A drone's rotor boom folds at a hinge. Design the hand-turned piece that locks it open. Distances run outward along the boom from the hinge's butting faces.
- The boom's 28 mm barrel lies in a half-round cradle, 34.5 mm outside. Over its last 5 mm, ending at 31 mm, the cradle tapers to 32 mm. The barrel carries the other half of this cone.
- The barrel, of hard-anodised aluminium, has an M30 x 1.5 male thread from 34 to 48 mm.
- Beyond it, a guide 26.8 mm across runs to a fixed stop at 88 mm.
- Unlocked, the piece must clear the cradle and stay on the boom.
- The rotor lifts 50 N, 413 mm from the faces, and shakes. The lock may not creep loose.
- Wet or gloved hands, about 3 N m, no tools.
- 320 a year.

The cone and thread ask for a nut with a tapered mouth. Acetal runs on an aluminium thread without grease, and every working face is round, so it is turned.

The length is 44 mm. Pushed back to the stop, it begins at 44 mm and clears the cradle by 13. The mouth is bored 35 mm to pass the cradle, then narrows at the cone's own slope, 0.25 on the radius. Screwing it up squeezes both halves of the cone together and takes out the play. The thread follows, with a relief groove behind it.

The tail has a groove 29.2 mm across for a 1.5 mm O-ring. Over the 26.8 mm guide that leaves 1.2 mm, a squeeze of 20%, and its drag resists creeping. Twelve flutes 1 mm deep give wet fingers a hold. They are milled while the bar's stub still holds the piece, before boring thins the wall.

The model, in build123d:

```python
"""Lock sleeve. z runs outward from its mouth, which stands 10 mm from the hinge's butting faces when locked.
CRADLE_TO and SLEEVE_S are counted from a point 26 mm inboard of those faces."""

from build123d import *

CRADLE_TO = 57
CRADLE_D = 34.5
CONE_L, CONE_SLOPE = 5, 0.25
LOCK_D = 30
SLEEVE_S, SLEEVE_L, SLEEVE_D, SLEEVE_BORE, SLEEVE_PLAIN = 36, 44, 40, 35, 23
SLEEVE_RIM, SLEEVE_TAPER, SLEEVE_TAIL, SLEEVE_LIP = (42, 2), 33, 34, 27.2
SLEEVE_GROOVE, SEAL_GROOVE = (36.6, 39.6, 30.6), (40.8, 42.8, 29.2)
FLUTES, FLUTE_D, FLUTE_DEPTH = 12, 12, 1
BASE = (Align.CENTER, Align.CENTER, Align.MIN)
CUT = Mode.SUBTRACT


def outline(points, plane=Plane.XY, radius=0):
    """A sketch of straight sides, with rounded corners if a radius is given."""
    if sum(a[0] * b[1] - b[0] * a[1] for a, b in zip(points, [*points[1:], points[0]])) < 0:
        points = points[::-1]
    with BuildSketch(plane) as sketch:
        Polygon(*points, align=None)
        if radius:
            fillet(sketch.vertices(), radius)
    return sketch.sketch


SLEEVE_OUTSIDE = [(SLEEVE_RIM[0] / 2, 0), (SLEEVE_RIM[0] / 2, SLEEVE_RIM[1]), (SLEEVE_D / 2, SLEEVE_RIM[1]), (SLEEVE_D / 2, SLEEVE_TAPER), (SLEEVE_TAIL / 2 + 1, SLEEVE_TAPER + 4), (SLEEVE_TAIL / 2, SLEEVE_L - 1), (SLEEVE_TAIL / 2 - 1, SLEEVE_L)]
CONE_FROM = CRADLE_TO - CONE_L - SLEEVE_S - (SLEEVE_BORE - CRADLE_D) / 2 / CONE_SLOPE
SLEEVE_MOUTH = [(SLEEVE_BORE / 2 + 1, 0), (SLEEVE_BORE / 2, 1), (SLEEVE_BORE / 2, CONE_FROM), (SLEEVE_BORE / 2 - (SLEEVE_PLAIN - CONE_FROM) * CONE_SLOPE, SLEEVE_PLAIN)]

(start, end, groove), (seal_from, seal_to, seal), lip = SLEEVE_GROOVE, SEAL_GROOVE, SLEEVE_LIP / 2
inside = [(lip, SLEEVE_L), (lip, seal_to), (seal / 2, seal_to), (seal / 2, seal_from), (lip, seal_from), (lip, end), (groove / 2, end), (groove / 2, start), (LOCK_D / 2, start), (LOCK_D / 2, SLEEVE_PLAIN), *SLEEVE_MOUTH[::-1]]
with BuildPart() as part:
    revolve(outline(SLEEVE_OUTSIDE + inside, Plane.XZ), Axis.Z)
    with Locations((0, 0, SLEEVE_RIM[1])), PolarLocations(SLEEVE_D / 2 - FLUTE_DEPTH + FLUTE_D / 2, FLUTES):
        Cylinder(FLUTE_D / 2, SLEEVE_L, align=BASE, mode=CUT)

result = part.part
```
